A robot vacuum carries its bin and fan behind the axle, and needs about 140 g of ballast in the nose to keep its front caster loaded. Two identical pieces, one on the other, make up that mass, so 200,000 are needed a year. They rest on three bosses for 2.9 mm screws, 135 mm from the body's centre, one straight ahead and one 40° to each side. Brush motors limit the room inward at 119.5 mm from the centre, and so do two posts of the chassis, 9.9 mm thick, which stand 104 mm ahead of the centre and 50 mm to each side. The moving bumper's screw towers limit it outward at 145 mm; upward there are 8 mm. The caster's stem comes up 124 mm ahead of the centre with a 7 mm clip on it, and has to turn freely. In a dropped parcel the ballast sees 53 g. The air is that of a room, now and then damp.

The most mass in a low, curved space calls for steel. A plate 20 mm wide that follows the nose over 100° has about 4,500 mm²; at 2 mm thick it weighs 4,500 x 2 x 0.00785 = 71 g, so two give 142 g.

The outline is five straight lengths, not an arc. Its inner edges lie 121 mm from the centre and clear the motors by 1.5 mm and the chassis's posts by 1.2; its outer corners reach 143.2. Plates of this shape nest one behind the other along the strip, and a compound die cuts outline and holes in one stroke. Corners have a radius of 1.5 mm.

A notch 10 mm wide runs out to 128.5 mm and leaves the stem's clip at least 1 mm. The three 3.2 mm holes keep 4.4 mm of steel to the outer edge. At 53 g both plates pull 74 N, or 25 N a screw.

The strip comes galvanised, which is enough indoors, and nobody sees the cut edges.

CAD program (OpenSCAD, mm):

```openscad
// Counterweight.

$fn = 96;

CLEAR = 3.2;
CASTER_Y = -124;
WEIGHT_R0 = 121;
WEIGHT_R1 = 141;
WEIGHT_T = 2;
WEIGHT_CORNER = 1.5;
WEIGHT_HOLES = [for (a = [-40, 0, 40]) [135 * sin(a), -135 * cos(a)]];

function tenth(x) = round(x * 10) / 10;

// Corners of straight lengths that lie at distance r from the origin.
function corners(r, angles) =
    [for (a = angles) [tenth(r / cos(10) * sin(a)), tenth(-r / cos(10) * cos(a))]];

// Five straight lengths round the nose, with a notch for the caster's stem.
module weight_outline() {
    notch = [
        [5, -WEIGHT_R0],
        [5, CASTER_Y - 4.5],
        [-5, CASTER_Y - 4.5],
        [-5, -WEIGHT_R0]
    ];
    polygon(concat(
        corners(WEIGHT_R1, [-50:20:50]),
        corners(WEIGHT_R0, [50:-20:10]),
        notch,
        corners(WEIGHT_R0, [-10:-20:-50])
    ));
}

// Rounds the outer corners, then the inner ones.
module rounded(r) {
    offset(r = -r) offset(delta = r)
        offset(r = r) offset(delta = -r)
            children();
}

linear_extrude(height = WEIGHT_T)
    difference() {
        rounded(WEIGHT_CORNER) weight_outline();
        for (p = WEIGHT_HOLES)
            translate(p) circle(r = CLEAR / 2);
    }
```
